Behind the server, a cable arm clips to the moving rail of its slide. Design the plate that it clips to.

Take the rail's rear end as x 0, forward positive, with y from mid-height. The plate lies on the server side of the rail's flat web, held by two 3 mm rivets at x 4, y ±5. The server ends 90 mm further forward, so its wall is not in the plate's way. On the side away from the server, when the slide is shut, a tail of the fixed rail lies 7.2 mm from the plate's plane along the whole slot, and 4.2 mm from it from x −33 back. As the slide opens, the slot passes over a spring on the slide's middle rail, 2.2 mm from that plane.

The arm's clip needs a T-slot open to the rear: a mouth 10 mm wide and 7.5 mm deep, then 18 mm wide for another 7 mm, in plate of 1.0 to 1.3 mm. The whole slot must be behind the rail's end. The arm pulls with up to 30 N in any direction. Dry data hall, handled by hand; 120,000 a year.

A flat plate is enough: DC01, 1.21 mm thick, pierced and blanked, then tumbled for the fitter's fingers and zinc plated.

It runs from x −16 to x 9. The slot is 14.5 mm deep, so it ends 1.5 mm behind the rail, and the clip can pass through the plate clear of the rail's web. It may stand out by less than 2.2 mm on the far side, or it catches the middle rail's spring as the slide opens. About 4 mm of metal remains between the slot and the rivet holes.

The height is 31 mm, which leaves a 6.5 mm leg on each side of the slot's wide part. A 30 N pull square to the plate, at the slot's shoulders, bends the two legs at 30 × 7/3.2 = 66 MPa, which annealed sheet stands.

The front corners are cut back to the width that the rivets need, and the outer corners are rounded to 2 mm. A 2.4 mm pilot hole sits between the rivets.

The model, in CadQuery:

```python
"""Inner tail. It stands proud of the rail, behind the chassis.

x runs forward from the rack's front post, so the rail's rear end is at x = -692.
z points to the server from the back of the slide; the rail's server side is at z = 9.6.
"""

import cadquery as cq

T = 1.21
RIVET_D = 3
SLIDE_W = 9.6
TAIL_H = 31
INNER_TAIL_END = -708
PILOT_D = 2.4
INNER_TAIL_RIVETS = [(-688, y) for y in (-5, 5)]


def outline(half, radius):
    """A plate symmetric about the x axis, from its upper corners."""
    return (
        cq.Workplane("XY", origin=(0, 0, SLIDE_W))
        .polyline(half + [(x, -y) for x, y in reversed(half)])
        .close()
        .extrude(T)
        .edges("|Z")
        .fillet(radius)
    )


def tail_plate(end, front):
    """A plate with a T-slot in its end."""
    plate = outline([(end, TAIL_H / 2), (front - 5, TAIL_H / 2), (front, 9)], 2)
    slot = outline([(end - 3, 5), (end + 7.5, 5), (end + 7.5, 9), (end + 14.5, 9)], 1)
    return plate.cut(slot)


result = (
    tail_plate(INNER_TAIL_END, INNER_TAIL_RIVETS[0][0] + 5)
    .faces(">Z")
    .workplane(origin=(0, 0, 0))
    .pushPoints(INNER_TAIL_RIVETS)
    .hole(RIVET_D + 0.1)
    .faces(">Z")
    .workplane(origin=(0, 0, 0))
    .pushPoints([(INNER_TAIL_RIVETS[0][0], 0)])
    .hole(PILOT_D)
)
```
